Please design the fixed arm of a toy robot, one for each side: 200,000 a year, and one tool if you can manage it.

Coordinates: x outward from the robot's centre, z up from the table, y = 0 at the seam where front and rear shells meet. The shells close along y, after the arm is in place. Their half width is 43.5 mm at z = 26.5, 45 at z = 38, 44.2 at z = 50 and 40.5 at z = 62. That is at the seam; from there the sides curve in, by about 0.95 mm at y = 8.5 and y = -8.5.

The seam has two slots through the wall, 3.3 mm wide in y: one 7.7 mm high at z = 32, the other 5.5 mm high at z = 46. Inside the lower one, a 2.2 mm screw that joins the shells runs along y at x = 37.5, between two boss faces 3.0 mm apart. The front boss is 4.6 mm across, the rear one 7.2.

Stay within x = 57. A child may push the arm forward or rearward with 50 N at x = 48, z = 40, and the toy gets dropped.

One tool for both sides means front and back must match, so the arm is symmetrical about the seam. Turned half round, it fits the other flank. It is moulded in ABS, 29 mm long and 17 mm wide, reaching x = 52.

The hollow shell is 1.8 mm thick. Its inner edge follows the body's outline at the seam with a gap of 0.1 mm and runs straight along y, so the rear shell can slide past as it closes. The body curves away from it, so the gap opens to about 1 mm at the arm's front and rear sides.

A tab in the lower slot, about 3 mm thick and 7.2 mm high, has a 2.4 mm hole for the shells' screw and is clamped by the bosses. A 5 mm peg in the upper slot stops the arm from twisting. If the tab took the whole 50 N, bending over the front boss at a lever of 8.2 mm, it would see 36 MPa, just under ABS's yield of about 40.

Two wrist grooves and four finger grooves are 0.5 mm deep and leave 1.3 mm of wall. A slide pin forms the screw hole.

The model, in CadQuery:

```python
"""Arm."""

import math
import cadquery as cq

SIDES = (-1, 1)
DRAFT = 0.6
CLEAR_D = 2.4
PROFILE = [(5, 5.1), (12, 5.6), (18, 6.8), (24, 8.7), (29.5, 11.2), (35, 14.8), (40.3, 20.1), (43.5, 26.5), (45, 38), (44.2, 50), (40.5, 62), (32.5, 74.8), (21.3, 85.7), (12.8, 89.2), (5, 90.3)]
SIDE_SCREW = (37.5, 32)
ARM_WALL, ARM_GAP = 1.8, 0.1
ARM_ROWS = [(z, -b, b, root, x, 2.8, root) for z, b, root, x in [(25.6, 8.5, 42.6, 52), (35, 8.5, 44, 52), (39, 8.4, 44.4, 51.6), (44, 7.9, 44.3, 50.1), (49, 6.8, 43.8, 47.7), (55, 4.6, 42.5, 44.8)]]
ARM_END = dict(start=7, end=2, at=cq.Plane((0, 0, 0), (0, 0, 1), (1, 0, 0)))
WRIST_GROOVES, FINGER_GROOVES, KNUCKLE_Z, ARM_GROOVE = (35, 38.2), (-5.6, -1.9, 1.9, 5.6), 29.8, 0.5
TAB_T = 3
TABS = [(SIDE_SCREW[0] - 3.4, SIDE_SCREW[1], 7.2), (42.6, 46, 5)]  # screwed tab and peg: inner end, middle, height


def lean(length, draft=DRAFT):
    return abs(length) * math.tan(math.radians(draft))


def block(x0, x1, y0, y1, z0, z1):
    return cq.Workplane().box(abs(x1 - x0), abs(y1 - y0), abs(z1 - z0), centered=False).translate((min(x0, x1), min(y0, y1), min(z0, z1)))


def running(steps):
    """The running total of the steps, from 0."""
    run = [0.0]
    for step in steps:
        run.append(run[-1] + step)
    return run


def grown(points, off):
    """The points of a smooth anticlockwise outline, moved outward by off."""
    run = running(math.dist(a, b) for a, b in zip(points, points[1:]))
    curve = cq.Edge.makeSpline([cq.Vector(*p) for p in points], parameters=run)
    ways = [curve.tangentAt(s, mode="parameter") for s in run]
    return [(x + off * t.y, z - off * t.x) for (x, z), t in zip(points, ways)]


def section(x, y0, y1, z0, z1, n, mid, slope):
    """The outline across X at x, above mid: y0 to y1 wide at height mid, up to z1 high. n: 2 an ellipse, 3 full, 6 nearly square. It leans in from mid by slope, the draft."""
    y, half, high = (y0 + y1) / 2, (y1 - y0) / 2, z1 - mid
    lean = min(slope * abs(high), 0.6 * half)
    turns = [k * math.pi / 400 for k in range(401)]
    rise = [abs(math.sin(t)) ** (2 / n) if 0 < k < 400 else 0 for k, t in enumerate(turns)]
    fine = [cq.Vector(x, y + (half - lean * r) * math.copysign(abs(math.cos(t)) ** (2 / n), math.cos(t)), mid + high * r) for t, r in zip(turns, rise)]
    run = running((b - a).Length for a, b in zip(fine, fine[1:]))
    spots = [(max(i for i, r in enumerate(run) if r <= s), s) for s in (run[-1] * k / 12 for k in range(1, 12))]
    points = [fine[0], *(fine[i] + (fine[i + 1] - fine[i]) * ((s - run[i]) / (run[i + 1] - run[i])) for i, s in spots), fine[-1]]
    ways = [cq.Vector(0, -lean, way * high).normalized() * (run[-1] / 12) for way in (1, -1)]
    arch = cq.Edge.makeSpline(points, tangents=ways, parameters=[float(k) for k in range(13)], scale=False)
    return cq.Wire.assembleEdges([arch, cq.Edge.makeLine(cq.Vector(x, y0, mid), cq.Vector(x, y1, mid))])


def rounded(s, depth):
    """Rows that close the end s over depth with a dome."""
    x, y0, y1, z0, z1, n, mid = s
    y, out = (y0 + y1) / 2, []
    for f in (0.12, 0.2, 0.3, 0.4, 0.5, 0.6, 0.7, 0.8, 0.87, 0.93, 0.97, 0.99, 1):
        out.append((x + depth * (1 - math.sqrt(1 - f * f)), y + (y0 - y) * f, y + (y1 - y) * f, mid + (z0 - mid) * f, mid + (z1 - mid) * f, n, mid))
    return out


def even(rows):
    """Rows at even steps, on curves that pass through the given ones and never overshoot them: a loft through uneven sections bulges."""
    steps = [math.hypot(b[0] - a[0], max(abs(v - u) for u, v in zip(a[1:5], b[1:5]))) for a, b in zip(rows, rows[1:])]
    rates = [[(v - u) / h for u, v in zip(a, b)] for a, b, h in zip(rows, rows[1:], steps)]
    slopes = [rates[0], *([2 * p * q / (p + q) if p * q > 0 else 0 for p, q in zip(a, b)] for a, b in zip(rates, rates[1:])), rates[-1]]
    out, count = [], min(max(round(sum(steps) / 15), 20), 40)
    for i in range(count):
        s, k = i * sum(steps) / (count - 1), 0
        while k < len(steps) - 1 and s > steps[k]:
            s, k = s - steps[k], k + 1
        t, h = s / steps[k], steps[k]
        out.append(tuple((1 + 2 * t) * (1 - t) ** 2 * a + t * (1 - t) ** 2 * h * p + t * t * (3 - 2 * t) * b + t * t * (t - 1) * h * q for a, b, p, q in zip(rows[k], rows[k + 1], slopes[k], slopes[k + 1])))
    return out


def laid(rows, wall, start, end):
    if wall:
        near = [(rows[max(k - 1, 0)], rows[min(k + 1, len(rows) - 1)]) for k in range(len(rows))]
        rows = [(r[0], *(r[i] + wall * math.hypot(1, (b[i] - a[i]) / (b[0] - a[0])) * (1 if i % 2 else -1) for i in range(1, 5)), *r[5:]) for r, (a, b) in zip(rows, near)]
    for way, depth in ((1, start), (-1, end)):
        first, rest = (rows[0], rows[1:]) if way > 0 else (rows[-1], rows[-2::-1])
        first = (first[0] + way * wall, *first[1:])
        rows = (rounded(first, way * max(depth - wall, 1)) + rest)[::way]
    return even(rows)


def body(rows, wall=0.0, start=7, end=2, draft=1.5, at=cq.Plane.XY()):
    """A smooth solid along X through rows (x, y0, y1, z0, z1, n, mid), of which it is what lies above mid.
    start, end: the depth of the dome that closes that end inside the first or last x; the next row lies further in.
    With wall: the room inside, which reaches 1 past mid, so that a half shell is the one less the other. at: where X, Y and Z lie."""
    rows = [(*r[:6], r[6] - bool(wall)) for r in laid(rows, wall, start, end)]
    near = [(rows[max(k - 1, 0)], rows[min(k + 1, len(rows) - 1)]) for k in range(len(rows))]
    steep = [min(math.hypot(1, max(abs(b[1] - a[1]), abs(b[2] - a[2])) / (b[0] - a[0])), 4) for a, b in near]
    wires = [section(*r, math.tan(math.radians(draft)) * s).moved(cq.Location(at)) for r, s in zip(rows, steep)]
    return cq.Workplane(obj=cq.Solid.makeLoft(wires))


def flank(off=ARM_GAP):
    """What the shells sweep as they close along y; an arm lies outside it."""
    points = grown(PROFILE, off)
    return (
        cq.Workplane("XZ")
        .spline(points)
        .lineTo(0, points[-1][1])
        .lineTo(0, points[0][1])
        .close()
        .extrude(25, both=True)
    )


grooves = cq.Workplane()
for h in WRIST_GROOVES:
    grooves = grooves.add(block(40, 60, -12, 12, h - ARM_GROOVE, h + ARM_GROOVE))
for y in FINGER_GROOVES:
    grooves = grooves.add(block(40, 60, y - 0.3, y + 0.3, 20, KNUCKLE_Z + 0.3))
for s in SIDES:
    grooves = grooves.add(block(40, 60, s * FINGER_GROOVES[-1], s * 12, KNUCKLE_Z - 0.3, KNUCKLE_Z + 0.3))
grooves = grooves.combine().cut(body(ARM_ROWS, ARM_GROOVE, **ARM_END))

tab = cq.Workplane()
for x, z, h in TABS:
    tab = tab.add(
        cq.Workplane("YZ", origin=(x, 0, z))
        .rect(TAB_T - 0.07, h)
        .workplane(offset=20)
        .rect(TAB_T - 0.07 + 2 * lean(20), h + 2 * lean(20))
        .loft(ruled=True)
    )
tab = (
    tab.combine()
    .intersect(body(ARM_ROWS, 1.1, **ARM_END).union(block(30, 43.6, -5, 5, 20, 50)))
    .cut(cq.Workplane("XZ").center(*SIDE_SCREW).circle(CLEAR_D / 2).extrude(TAB_T, both=True))
)

result = (
    body(ARM_ROWS, **ARM_END)
    .cut(flank())
    .cut(body(ARM_ROWS, ARM_WALL, **ARM_END))
    .cut(grooves)
    .union(tab)
)
```
